Between a stepper's 14-tooth pinion and a sector with 18 teeth of an 84-tooth gear on a launcher's pan axis runs an intermediate gear, which also tells the controller where the middle is. Both mates are acetal, module 1, 20°, with a profile shift of +0.25, and lie in line on opposite sides at 26.5 and 61.5 mm. Heights count down from the steel plate that it hangs under: both mates' teeth reach from 4 to 11.5 mm, where the pinion's 13 mm hub begins, and the gear turns on a 6 mm shoulder screw between a washer's face at 1 mm and the screw's 10 mm head at 13 mm. A 5 x 2 mm magnet must pass a switch above the plate at 10.5 mm radius, its face 1.5 mm under the plate. Each mesh pushes with up to 33.3 N; the gear swings 65° each way at 36 rpm, dry. 2,000 a year.

The centres leave 39 teeth, shifted by -0.25 to suit both mates. Nylon is chosen because it wears better against acetal than acetal does against itself. The gear is moulded, with a 7.2 mm face: its tips reach 0.25 mm over the pinion's hub, so the teeth stop 0.3 mm above it in the middle of the gear's end play, and still 0.15 mm when it rests on the screw's head.

Both meshes push the same way, so the pin carries 67 N. The hub is 11.7 mm long, and 67 / (6 x 11.7) is 0.95 MPa, low enough for a plain nylon bore of 6.15 mm. It leaves 0.3 mm of end play between washer and screw head.

Between hub and teeth the gear is hollowed to a 2.5 mm web, and the rim under the teeth is also 2.5 mm, so the moulding cools evenly and stays round. A post on the web lifts the magnet to its height in a 5.15 mm pocket. The plastic enters at a small stub 9 mm from the axis, outside the screw's head, so the gate's scar cannot rub on the thrust face.

The part in CadQuery (millimetres):

```python
"""Idler. It hangs under the plate, whose underside is z = 0."""

import math
import cadquery as cq

WALL = 2.5
DRAFT = 1
MAGNET_D, MAGNET_H, MAGNET_SEAT = 5, 2, 5.15
FLANGE_Z = -11.5
AIM_M = 1
IDLER_TEETH = 39
AIM_SHIFT = 0.25
AIM_FACE = 7.5
IDLER_MAGNET_R, IDLER_MAGNET_Z, IDLER_PIN, IDLER_WASHER = 10.5, -1.5, 12, 1
IDLER_GATE = (0, -9)  # a stub that keeps the gate's scar off the thrust face
HERE = (0, 0)


def level(z):
    return cq.Workplane("XY", origin=(0, 0, z))


def polar(r, angle):
    return r * math.cos(math.radians(angle)), r * math.sin(math.radians(angle))


def boss(z, spot, d, height, draft=DRAFT):
    """A round feature that narrows by its draft on its way from the level z."""
    tip = d / 2 - abs(height) * math.tan(math.radians(draft))
    cone = cq.Solid.makeCone(d / 2, tip, abs(height), cq.Vector(*spot, z), cq.Vector(0, 0, math.copysign(1, height)))
    return cq.Workplane(obj=cone)


def flank(module, teeth, shift):
    """One side of an involute tooth of 20 degrees, root to tip: (radius, degrees from its middle)."""
    pitch, pressure = module * teeth / 2, math.radians(20)
    base, root, tip = pitch * math.cos(pressure), pitch - module * (1.25 - shift), pitch + module * (1 + shift)
    half = (math.pi / 2 + 2 * shift * math.tan(pressure) - 0.08) / teeth + math.tan(pressure) - pressure  # backlash 0.16 x module a pair
    foot = max(base, root + 0.3 * module)
    radii = [foot, foot + (tip - foot) * 0.4, tip]
    curve = [(r, math.degrees(half - math.tan(math.acos(base / r)) + math.acos(base / r))) for r in radii]
    return [(root, curve[0][1] + math.degrees(0.12 * module / root)), *curve]


def toothed(plane, profile, teeth):
    """A gear's outline on the plane, with a tooth on +x."""
    outline = plane
    for k in range(teeth):
        rise, fall = ([polar(r, 360 * k / teeth + s * a) for r, a in profile] for s in (-1, 1))
        outline = outline.lineTo(*rise[0]) if k else outline.moveTo(*rise[0])
        outline = outline.lineTo(*rise[1]).threePointArc(rise[2], rise[3])
        outline = outline.lineTo(*fall[3]).threePointArc(fall[2], fall[1]).lineTo(*fall[0])
    return outline.close()


low, web, magnet = FLANGE_Z + 0.3, FLANGE_Z + 0.3 + WALL, (0, IDLER_MAGNET_R)

idler = toothed(level(low), flank(AIM_M, IDLER_TEETH, -AIM_SHIFT), IDLER_TEETH).extrude(AIM_FACE - 0.3)
idler = idler.cut(boss(FLANGE_Z + AIM_FACE, HERE, AIM_M * IDLER_TEETH - 8, web - FLANGE_Z - AIM_FACE, 2))
idler = idler.union(boss(low, HERE, 11, -IDLER_WASHER - 0.15 - low))
for spot, d in ((HERE, 10), (IDLER_GATE, 3)):
    idler = idler.union(boss(low, spot, d, 0.15 - IDLER_WASHER - IDLER_PIN - low))
idler = idler.union(boss(low, magnet, MAGNET_D + 3.4, IDLER_MAGNET_Z - low))
idler = idler.cut(level(IDLER_MAGNET_Z).center(*magnet).circle(MAGNET_SEAT / 2).extrude(-MAGNET_H))
idler = idler.cut(boss(low, magnet, MAGNET_D - 0.6, IDLER_MAGNET_Z - low - 1.5 - MAGNET_H))
idler = idler.cut(level(0).circle(6.15 / 2).extrude(-IDLER_WASHER - IDLER_PIN))

result = idler
```
